At each end of a row of three AA cells in a toy's battery tray, a metal plate takes the current to a soldered lead with 1.1 mm insulation. Measured from the plate's foot, the cell's axis is 6.35 mm up and the closed lid is 14.9 mm up. The plate goes down between two plastic ribs that grip its edges. They are about 8.8 mm apart at the foot and 9 mm at their top, and leave room for 0.4 mm of thickness. The ribs end 9.2 mm up. The cell presses with about 7 N, and one plate of each pair has a 4.8 mm coil spring soldered to it. Currents stay below 1.5 A. It must not work loose when cells are changed, and 40,000 are needed a year.

The plate needs to conduct, take solder and stay in its slot without a fastener. It is stamped flat from 0.4 mm spring steel and nickel plated, which resists tarnish and takes solder with an active flux. There are no bends, so one die finishes it.

The edges taper with the ribs, from about 8.8 mm at the foot to 9 mm at the top, so the plate goes in freely until its barbs meet the ribs, about 5.6 mm from home. Two barbs on each edge, at 4.5 and 8 mm up, stand out 0.25 mm. They slope on the way in and bite into the plastic on the way out. The foot's corners are cut back to find the slot.

A tag 3.4 mm wide rises to 14.4 mm, above the ribs, where a soldering iron can reach and still 0.5 mm under the lid. Its 1.4 mm eye takes the stripped lead.

CAD program (CadQuery, mm):

```python
"""End contact, drawn lying flat. Origin in the middle of its foot; y is up in the tray, z its thickness."""

import math
import cadquery as cq

RIB_DRAFT = 0.6  # degrees, on the tray's ribs
RIB_SLOPE = math.tan(math.radians(RIB_DRAFT))
CONTACT_T, CONTACT_W, CONTACT_H, CONTACT_BARB, BARB_HEIGHTS = 0.4, 9, 11, 0.25, (4.5, 8)
CONTACT_TAG_W, CONTACT_TAG_H, CONTACT_EYE = 3.4, 3.4, 1.4


def contact_outline(width, tag):
    """Corners (x, y, radius) of a contact as it is stamped; its edges taper like the tray's ribs, and barbs bite into these."""
    foot = width / 2 - CONTACT_H * RIB_SLOPE
    barbs = [(foot + y * RIB_SLOPE + out, y + up, 0) for y in BARB_HEIGHTS for out, up in ((0, -1.2), (CONTACT_BARB, 0), (0, 0.15))]
    right = [(foot - 0.5, 0, 0), (foot, 1, 0), *barbs, (width / 2, CONTACT_H, 0.4)]
    if tag:
        right += [(CONTACT_TAG_W / 2, CONTACT_H, 0.4), (CONTACT_TAG_W / 2, CONTACT_H + CONTACT_TAG_H, 1)]
    return right + [(-x, y, r) for x, y, r in right[::-1]]


width = CONTACT_W
tag = True

corners = contact_outline(width, tag)
plate = cq.Workplane("XY").polyline([c[:2] for c in corners]).close().extrude(CONTACT_T)
for x, y, radius in corners:
    if radius:
        plate = plate.edges(cq.selectors.NearestToPointSelector((x, y, CONTACT_T / 2))).fillet(radius)
if tag:
    plate = (
        plate.faces(">Z")
        .workplane(origin=(0, CONTACT_H + CONTACT_TAG_H / 2, 0))
        .hole(CONTACT_EYE)  # the lead is soldered here
    )

result = plate
```
